Each corner of a warehouse robot has a signal light that must glow evenly and be seen from ahead and from the side. This part is its window, and also holds the circuit board with the LEDs.

- The robot's cover is 3.5 thick and has a slot of 146 x 14 with round ends. Seen from above, the slot follows the rounded corner: R80, running into R600. The cover's wall leans inward by 1.5 degrees toward the top, and ends 4 below the slot.
- The board's front face is flat. It lies 24 behind the outer surface at the crown, and 12 to 13 behind it at the slot's ends.
- Board: 140 x 22 x 1.6, with two 3.2 holes 90 apart on its centre line, for 2.9 x 9.5 tapping screws.
- The part goes in from inside the cover, and must not be pushed out by a knock or in by a finger.
- Forklift knocks, indoors. Four per robot: 1,200 a year.

Polycarbonate takes the knocks, and in an opal grade it spreads the LEDs' light. The curved, hollow shape and 1,200 a year call for a mould.

A nose fills the slot and follows the corner's curve, standing 1 proud so that it shows from the side. Behind it, a rim 5 wider all round is glued to the cover's inside; it stops the lens from coming out and gives the glue its area. The rim's front is upright, so that one lens, turned over where needed, fits all four corners. It touches the leaning cover along its top, and the gap grows to 0.6 at the cover's lower edge, so the glue must be one that fills 0.6. The rim's lowest 1 stands free below the cover.

The wall is 2 except at the bosses, open at the back, and the mould parts there. With 0.7 degrees of draft the nose narrows outward, which also eases it into the slot. Where it enters the cover it is 0.7 shorter than the slot; with only 0.1 many lenses would not go in, since two plastic parts vary by more than that.

The board lies across the open back, resting on the rim's long edges. Two bosses, about 6 across and 90 apart along the lens, take its screws in holes 10 deep, tapering from 2.4 to 2.1; the screws reach 7.9 in.

The bosses stand 8 off the centre line, one up and one down, on the rim behind the cover. On the line they would run through to the window's face, 6 across in a room 9 high, shade it and leave sink marks in it. Beyond their holes they are solid for 4 and 9, but here the sink marks fall on the rim's front, where the cover hides them and the glue fills them.

The board's designer is asked to move its two holes to match: seen from the LEDs' side, the right one 8 up and the left one 8 down, which leaves 1.4 to the board's edge. A half turn changes nothing, so one board fits all four corners.

CAD program (CadQuery, mm):

```python
"""Lens."""

import math
import cadquery as cq

CLEARANCE = 25
SHELL_HALF_L, SHELL_HALF_W, SHELL_BOW, SHELL_CORNER = 467, 321, 600, 80
DRAFT = 1.5
SHELL_WALL = 3.5
RAIL_H = 35
LIGHT_Z, LIGHT_L, LIGHT_H, LIGHT_ANGLE, LIGHT_SHIFT, LIGHT_PROUD = 81, 146, 14, 29, 21, 1
LENS_BACK, LENS_RIM, LENS_WALL, LENS_DRAFT, LENS_BOSS, LENS_PITCH = 458, 5, 2, 0.7, 6.4, 90
LENS_PILOT = (1.2, 1.05, 10)  # radii and depth of the holes for the light board's screws
LENS_PLAY, LENS_OFFSET = 0.25, 8  # the nose is smaller than its slot; the bosses stand off the centre line, behind the shell
PLATE = 8
SIDES = (1, -1)  # left, right; or front, rear
FLOOR = CLEARANCE + PLATE
LENS_SEAT = (LIGHT_Z + LIGHT_H / 2 + LENS_RIM - FLOOR) * math.tan(math.radians(DRAFT)) + SHELL_WALL  # from the shell's plan in to the rim's front
LENS_BOSSES = [(side * LENS_PITCH / 2, side * LENS_OFFSET) for side in SIDES]  # a half turn changes nothing, so the board fits either way up


def polar(radius, angle, centre=(0, 0)):
    return (centre[0] + radius * math.cos(math.radians(angle)), centre[1] + radius * math.sin(math.radians(angle)))


def plan(half_l, half_w, bow, corner, inset=0):
    """Straight sides, bowed ends and round corners."""
    half_l, half_w, bow, corner = (size - inset for size in (half_l, half_w, bow, corner))
    end = half_l - bow + math.sqrt(bow**2 - half_w**2)
    return (
        cq.Sketch()
        .segment((-end, -half_w), (end, -half_w))
        .arc((end, -half_w), (half_l, 0), (end, half_w))
        .segment((end, half_w), (-end, half_w))
        .arc((-end, half_w), (-half_l, 0), (-end, -half_w))
        .assemble()
        .vertices()
        .fillet(corner)
        .reset()
    )


def shell_plan(inset=0):
    return plan(SHELL_HALF_L, SHELL_HALF_W, SHELL_BOW, SHELL_CORNER, inset)


def light_plane(end, side):
    """The back of a corner light: z outward, x along it toward the robot's side."""
    x, y = polar(LIGHT_SHIFT, LIGHT_ANGLE + 90, polar(LENS_BACK, LIGHT_ANGLE))
    (nx, ny), (ux, uy) = polar(1, LIGHT_ANGLE), polar(1, LIGHT_ANGLE + 90)
    return cq.Plane((end * x, side * y, LIGHT_Z), (end * ux, side * uy, 0), (end * nx, side * ny, 0))


def lens_bound(inset):
    """The shell's plan as a solid, in the lens's coordinates."""
    bound = cq.Workplane("XY", origin=(0, 0, LIGHT_Z - RAIL_H)).placeSketch(shell_plan(inset)).extrude(2 * RAIL_H)
    return cq.Workplane(obj=bound.val().moved(cq.Location(light_plane(1, 1)).inverse))


def lens_body(wall=0):
    """A nose that fills the shell's slot, and a rim behind it; with wall, the room inside."""
    lean = math.tan(math.radians(DRAFT))
    nose_inset = (LIGHT_Z - FLOOR) * lean - LIGHT_PROUD
    nose, rim = (
        cq.Workplane("XY")
        .slot2D(LIGHT_L + 2 * (grow - wall), LIGHT_H + 2 * (grow - wall))
        .extrude(RAIL_H, taper=LENS_DRAFT)
        .intersect(lens_bound(inset + wall))
        for grow, inset in ((-LENS_PLAY, nose_inset), (LENS_RIM, LENS_SEAT))
    )
    return nose.union(rim)


def boss_cones(bottom, top, height):
    """A cone at each boss."""
    cone = cq.Solid.makeCone(bottom, top, height)
    return cq.Workplane("XY").pushPoints(LENS_BOSSES).eachpoint(lambda loc: cone.moved(loc))


# bosses for the light board, ending in the rim's front wall
bosses = lens_bound(LENS_SEAT + LENS_WALL / 2).intersect(boss_cones(LENS_BOSS / 2 - 0.3, LENS_BOSS / 2 + 0.1, RAIL_H))

result = lens_body().cut(lens_body(LENS_WALL)).union(bosses).cut(boss_cones(*LENS_PILOT))
```
